A servo motor hangs between two ledges in a robot's base and drives a belt. This part joins motor and ledges, and lets the belt be tensioned. Datum: the motor shaft, with x pointing away from the driven pulley.

- Motor: 80 mm square flange, pilot 70 mm and 2.5 mm high, four M6 clearance holes on a 90 mm circle at 45° to x. Its screws come from the motor's side.
- Ledges: level with the motor's flange face, from x −39 to −7 and outward from y ±45. M5 threads at x −30 and −14, y ±53.
- Adjustment: 1 mm each way along x.
- Belt pull: up to 620 N toward −x, 22.5 mm from the flange face.
- Room: a round flange begins at x −41.1 and a cover at x 41.9; 145 mm is free across.
- Dry interior; 1,500 a year.

The part is flat, so it is laser cut from 6 mm S235, tapped and zinc plated. The M6 threads go right through, which gives the motor screws one diameter of engagement and needs no nuts.

The centre hole is 70.2 mm for the 70 mm pilot. Four slots, 5.5 mm wide with 2 mm between end centres, give the belt its 1 mm each way.

All fixings lie on the side toward the driven pulley, so the plate carries the motor as a short bracket. The belt's moment is 620 × 22.5 = 14 N m. At the narrowest place beside the centre hole about 31 mm of width remains, with a section modulus of 31 × 6² / 6 = 186 mm³. Even with the whole moment there, the stress is 75 MPa, well under the steel's 235.

The outline is 80 mm long. It clears the round flange by 1.1 mm, and by 0.1 mm at the end of the adjustment. It tapers toward the far end, where only the motor's own screws need metal.

The part in FreeCAD (millimetres):

```python
"""Motor plate 80."""

import math
import FreeCAD as App
import Part
from FreeCAD import Vector

# Motor
pilot, pcd, motor_m = 70, 90, 6

# Plate
t = 6
half = [(-31, 53, 9), (-14, 53, 9), (32, 32, 8)]
slots_x, slots_y = (-30, -14), 53
clear = 5.5
SLOT_TRAVEL = 2


def ring(pcd, count):
    """The points of a bolt circle, astride the x axis."""
    angles = [math.radians(180 / count + 360 * k / count) for k in range(count)]
    return [(pcd / 2 * math.cos(a), pcd / 2 * math.sin(a)) for a in angles]


def tangents(circles):
    """For each circle: where the outline arrives on it, the middle of its arc, and where the outline leaves."""
    normals = [math.atan2(b[1] - a[1], b[0] - a[0]) - math.acos((a[2] - b[2]) / math.dist(a[:2], b[:2]))
               for a, b in zip(circles, [*circles[1:], circles[0]])]
    arcs = []
    for k, (x, y, r) in enumerate(circles):
        sweep = (normals[k] - normals[k - 1]) % math.tau
        arcs.append([Vector(x + r * math.cos(normals[k - 1] + f * sweep), y + r * math.sin(normals[k - 1] + f * sweep), 0)
                     for f in (0, 0.5, 1)])
    return arcs


def outline(circles):
    """The face that a band round these circles encloses."""
    arcs = tangents(circles)
    edges = []
    for k, arc in enumerate(arcs):
        edges.append(Part.LineSegment(arcs[k - 1][2], arc[0]).toShape())
        edges.append(Part.Arc(*arc).toShape())
    return Part.Face(Part.Wire(edges))


def drill(points, d):
    return [Part.makeCylinder(d / 2, t + 2, Vector(x, y, -1)) for x, y in points]


def slots():
    return [(x, s * slots_y) for x in slots_x for s in (1, -1)]


sheet = outline([*[(x, -y, r) for x, y, r in half], *half[::-1]]).extrude(Vector(0, 0, t))

cutters = drill([(0, 0)], pilot + 0.2)
for x, y in slots():
    slot = outline([(x - SLOT_TRAVEL / 2, y, clear / 2), (x + SLOT_TRAVEL / 2, y, clear / 2)])
    slot.translate(Vector(0, 0, -1))
    cutters.append(slot.extrude(Vector(0, 0, t + 2)))
cutters += drill(ring(pcd, 4), motor_m)

result = sheet.cut(cutters)
Part.show(result)
```
